This piece carries everything on a small two-wheel classroom buggy, and all its current: 6 V, up to 2 A. 20,000 a year, indoors.

Datum: midpoint of the axle line, +y to the tail, mm.

- Wheels: radius 33.5, axis 11.25 above the top face, rims from x = ±36.25 to ±44.75.
- A 9 mm pen passes at the datum.
- Upright plates 1.6 thick enter from above, their tongues centred at:
  - x = ±11.6 and ±28.4, y = 48.5, 8 long in y
  - x = ±20, y = -12.1, 11 long in x
  - x = ±20, y = -47.3 and 63.3, 10 long in x
- All are soldered, the last four with 2 mm fillets on their outer sides.
- Battery pins 0.9 x 0.3: x = 20, y = -44.15 and 60.75; x = -20, y = -44.75 and 60.15.
- Controller socket: 1.5 mm pegs at x = ±26.8, y = -18.3. It takes 50 N down. The drives hold the board at y = -12.1 and behind.
- A switch is worked from the tail's middle.
- Buggy limits: 130 x 100.

Structure and wiring in one piece points to FR4 circuit board, 1.6 mm thick, etched and routed. The 50 N acts 6.2 mm ahead of the plates at y = -12.1. Across their slots 45.4 mm of board remains, so the stress is 50 x 6.2 / 19.4 = 16 MPa, which is low for FR4.

The outline is 118 x 80 mm with 12 mm corners. The length leaves 2.75 mm outside the end slots, enough for the 2 mm fillets. At 80 mm wide the board would run into the wheels, so its sides are cut in to 66.4 mm for 34 mm each way from the axle. Ledges 71 mm wide stay 0.75 mm clear of the rims.

The slots are 1.9 mm wide for 1.6 mm plates, and 1.8 mm longer than the tongues because a router leaves round ends. The pen hole is 10.5 mm. The battery pins get 1.2 mm holes and the pegs 1.6 mm. A shallow bay in the tail gives a finger access to the switch. There is also a 4.3 mm hole near the tail.

The part in CadQuery (millimetres):

```python
"""Main board. z = 0 is its underside; the datum on the axle line lies at z = 12.85."""

import math

import cadquery as cq

SIDES = (1, -1)  # left, right
DRIVE_X = 20
BOX_NOSE = -11
MOTOR_PLAY = 0.1
MOTOR_FLATS = 15
PCB_T, SLOT_W, SLOT_RUN = 1.6, 1.9, 1.8  # the slots are plated; their round ends make them SLOT_RUN longer than the tongues
BOARD_NOSE, BOARD_TAIL, BOARD_W, BOARD_R = -51, 67, 80, 12
WAIST_L, WAIST_W, LEDGE_L, LEDGE_W = 68, 66.4, 46, 71
PEN_D, EYE_D, EYE_Y = 10.5, 4.3, 56
SWITCH_BAY_W, SWITCH_BAY_DEPTH = 13.5, 1.5
BITES, BITE_D, BITE_PITCH, BITE_DEPTH, TAIL_BITES_X = 4, 1, 1.1, 0.2, 10.3  # marks where the board is broken out of its panel
PLATE_Y = 48.5
TONGUE_L = 8
NOSE_TONGUE_L = 11
NOSE_PLAY = 0.3
TAB_L = 10
PLATE_OFFSET = (MOTOR_FLATS + PCB_T) / 2 + MOTOR_PLAY
NOSE_PLATE_Y = BOX_NOSE - PCB_T / 2 - NOSE_PLAY
HOLDER_X = 20
HOLDER_L = 109
HOLDER_END = 1.6
TAG_T = 0.3
TAG_HOLE = 1.2
SPRING_WIRE = 0.6
PLUS_PAD = SPRING_WIRE  # behind the plus tag: one rivet suits both ends, and the cells lie in the holder's middle
HOLDER_Y = (BOARD_NOSE + BOARD_TAIL) / 2
WALL_X = HOLDER_L / 2 - HOLDER_END  # inside of an end wall
SEAT_X = {1: WALL_X - PLUS_PAD, -1: WALL_X}  # where the plus and the minus tag lie
CARD_Y = -18.3
SOCKET_PEG_PITCH = 53.6
SOCKET_PEG_HOLE = 1.6
MOTOR_PLATES = [(side * (DRIVE_X + way * PLATE_OFFSET), PLATE_Y) for side in SIDES for way in SIDES]
END_TABS = [(side * HOLDER_X, HOLDER_Y + way * (HOLDER_L + PCB_T) / 2) for side in SIDES for way in SIDES]
TAG_PINS = [(side * HOLDER_X, HOLDER_Y - side * end * (SEAT_X[end] - TAG_T / 2)) for side in SIDES for end in SIDES]  # each holder's plus, then its minus

board = (
    cq.Workplane("XY")
    .moveTo(0, HOLDER_Y)
    .rect(BOARD_W, BOARD_TAIL - BOARD_NOSE)
    .extrude(PCB_T)
    .edges("|Z")
    .fillet(BOARD_R)
    .pushPoints([(side * BOARD_W / 2, 0) for side in SIDES])
    .rect(BOARD_W - WAIST_W, WAIST_L)
    .cutBlind(PCB_T)
    .moveTo(0, 0)
    .rect(LEDGE_W, LEDGE_L)
    .extrude(PCB_T)
)
board = (
    board.edges("|Z")
    .edges(cq.selectors.BoxSelector((-BOARD_W, -WAIST_L / 2 - 1, -1), (BOARD_W, WAIST_L / 2 + 1, PCB_T + 1)))
    .fillet(1)
)

bay_top = SWITCH_BAY_W / 2
bay_floor = bay_top - SWITCH_BAY_DEPTH / math.tan(math.radians(50))
board = (
    board.polyline(
        [
            (-bay_top, BOARD_TAIL),
            (-bay_floor, BOARD_TAIL - SWITCH_BAY_DEPTH),
            (bay_floor, BOARD_TAIL - SWITCH_BAY_DEPTH),
            (bay_top, BOARD_TAIL),
        ]
    )
    .close()
    .cutBlind(PCB_T)
)
board = (
    board.edges("|Z")
    .edges(cq.selectors.BoxSelector((-SWITCH_BAY_W, EYE_Y, -1), (SWITCH_BAY_W, BOARD_TAIL + 1, PCB_T + 1)))
    .fillet(1)
)

beyond = BITE_D / 2 - BITE_DEPTH
bite_rows = [(0, BOARD_NOSE - beyond)] + [(side * TAIL_BITES_X, BOARD_TAIL + beyond) for side in SIDES]
bites = [(x + (i - (BITES - 1) / 2) * BITE_PITCH, y) for x, y in bite_rows for i in range(BITES)]

board = (
    board.pushPoints(bites)
    .circle(BITE_D / 2)
    .cutBlind(PCB_T)
    .pushPoints([(side * SOCKET_PEG_PITCH / 2, CARD_Y) for side in SIDES])
    .circle(SOCKET_PEG_HOLE / 2)
    .cutBlind(PCB_T)
    .moveTo(0, 0)
    .circle(PEN_D / 2)
    .cutBlind(PCB_T)
    .moveTo(0, EYE_Y)
    .circle(EYE_D / 2)
    .cutBlind(PCB_T)
    .pushPoints(MOTOR_PLATES)
    .slot2D(TONGUE_L + SLOT_RUN, SLOT_W, 90)
    .cutBlind(PCB_T)
    .pushPoints([(side * DRIVE_X, NOSE_PLATE_Y) for side in SIDES])
    .slot2D(NOSE_TONGUE_L + SLOT_RUN, SLOT_W)
    .cutBlind(PCB_T)
    .pushPoints(END_TABS)
    .slot2D(TAB_L + SLOT_RUN, SLOT_W)
    .cutBlind(PCB_T)
    .pushPoints(TAG_PINS)
    .circle(TAG_HOLE / 2)
    .cutBlind(PCB_T)
)

result = board
```
